- A hand hold at the nose of a cargo drone, for lifting or turning it on the ground.
- Datum: floor of a recess in the nose, which is upright; distances run outward from it.
- Mounting: two 6.6 mm holes, 100 mm apart and level, through a 2.5 mm plastic panel with a 3 mm metal plate behind it.
- Room: the recess is 128 mm wide at its floor, and its roof is 8 mm above the holes' centres. Behind the floor there are 20 mm to the next wall. In front, stay within 60 mm.
- Load: 250 N upward, taken by one gloved hand anywhere on the grip.
- Outdoors, in rain. 100 a year.

A bent rod does the whole job in one piece: grip, legs and studs. I use 6 mm rod, which passes the 6.6 mm holes and takes an M6 thread at each end.

The worst case is a pull close to one leg: 250 N × 23.4 mm to the front nut's face is 5.9 N m, or about 550 MPa in the thread's core. Mild steel would stay bent. I choose 42CrMo4, threaded and bent soft, then hardened and tempered. A black zinc flake coat protects it from rain.

The grip's centre stands 28 mm out, which leaves 25 mm behind it for gloved fingers and 94 mm between the legs. The corners have 10 mm radii. Each leg runs 14 mm behind the recess floor: 5.5 mm through panel and plate, and the rest for a lock nut. A second nut in front clamps the panel, so the pull doesn't work the rod loose.

The part in build123d (millimetres):

```python
"""Handle. Origin on the floor of its recess; it stands out along +z."""

from build123d import *

HANDLE_SPAN = 100
HANDLE_D = 6
HANDLE_R = 10
HANDLE_OUT = 28
HANDLE_IN = 14

half = HANDLE_SPAN / 2
with BuildPart() as handle:
    with BuildLine(Plane.XZ) as path:
        FilletPolyline((-half, -HANDLE_IN), (-half, HANDLE_OUT), (half, HANDLE_OUT), (half, -HANDLE_IN), radius=HANDLE_R)
    with BuildSketch(Plane((-half, 0, -HANDLE_IN))):
        Circle(HANDLE_D / 2)
    sweep(path=path.line)

result = handle.part
```
